- Two plates hold the drum of a small parcel winch between them. They hang from a deck by their top edges; this part joins them near the bottom.
- It sets their inner faces 40 mm apart and, together with a 4 mm guide rod, lines up one plate with the other. The rod is pressed into the 9 mm plate and enters a 4.03 mm hole in the 6 mm plate, 56 mm from this part.
- Plates: 9 mm and 6 mm thick, each with a 5 mm through hole for this part.
- Fixing from outside: an M3 x 12 screw on a 0.5 mm washer at each end.
- Hole centre: 28.4 mm from the drum's axis and 5.5 mm from the plates' nearest edges. The drum's flange has a radius of 21 mm.
- Load: the line pulls on the drum with 46 N, which tends to rack the plates.
- Outdoors; 2,000 a year.

One turned piece sets the spacing and gives the first of two dowels for the alignment. The body is 40 mm long between its shoulders, and the screws pull the plates against them. A spigot of 4.97 mm at each end enters the plate's 5 mm hole as a dowel. Alone it would let a plate turn about the bar; the guide rod, 56 mm away, stops that. With both in place, the clearance of the screws has no effect on alignment.

The spigots are 3 mm long, shorter than either plate is thick. The washers therefore clamp on the plates and never on the bar's end. The M3 threads are 10 mm deep. Through the 9 mm plate the screw still engages 5.5 mm, and through the thinner one 8.5 mm.

The body is 7 mm across, which leaves a 1 mm shoulder around each spigot and 3.9 mm to the drum's flange. That is also a stock size of drawn bar, so only the ends are turned. Aluminium is strong enough here, and lighter than steel.

CAD program (build123d, mm):

```python
"""Tie bar."""

from build123d import *

MOTOR_IN = -21
WINCH_IN = 19
TIE_D = 7
TIE_SPIGOT = (5, 3)
CUT = Mode.SUBTRACT


def mirrored(points):
    """Half an outline, completed across the x axis."""
    return [*points, *[(x, -y) for x, y in reversed(points) if y]]


def outline(points, radius=0):
    area = sum(a[0] * b[1] - a[1] * b[0] for a, b in zip(points, [*points[1:], points[0]]))
    with BuildSketch() as sketch:
        Polygon(*(points if area > 0 else points[::-1]), align=None)
        if radius:
            fillet(sketch.vertices(), radius)
    return sketch.sketch


def discs(d, points=((0, 0),)):
    with BuildSketch() as sketch:
        with Locations(*points):
            Circle(d / 2)
    return sketch.sketch


def pad(sketch, start, end, plane=Plane.XY, draft=0, mode=Mode.ADD):
    """Extrudes a sketch between two levels over a plane; with draft it narrows toward the end."""
    pull = (0, 0, 1 if end > start else -1)
    with BuildPart() as feature:
        extrude(sketch, abs(end - start), dir=pull)
    solids = feature.solids()
    if draft:
        solids = [s.draft([f for f in s.faces() if abs(f.normal_at().Z) < 0.5], Plane((0, 0, 0), z_dir=pull), draft) for s in solids]
    add([plane.offset(start) * s for s in solids], mode=mode)


def holes(d, points, start, end, plane=Plane.XY):
    pad(discs(d, points), start, end, plane, mode=CUT)


def turned(profile, plane=Plane.XY, mode=Mode.ADD):
    """Revolves (diameter, height) points about the plane's normal."""
    revolve(plane * (Plane.XZ * outline([(d / 2, z) for d, z in profile])), Axis(plane.origin, plane.z_dir), mode=mode)


TIE_HALF, TIE_THREAD = (WINCH_IN - MOTOR_IN) / 2, 10
TIE_END = [(TIE_SPIGOT[0] - 0.6, TIE_HALF + TIE_SPIGOT[1]), (TIE_SPIGOT[0] - 0.03, TIE_HALF + TIE_SPIGOT[1] - 0.3), (TIE_SPIGOT[0] - 0.03, TIE_HALF), (TIE_D, TIE_HALF)]

end = TIE_END[0][1]
with BuildPart() as bar:
    turned(mirrored([(0, end), *TIE_END]))
    for side in (1, -1):
        holes(3, [(0, 0)], side * end, side * (end - TIE_THREAD))

result = bar.part
```
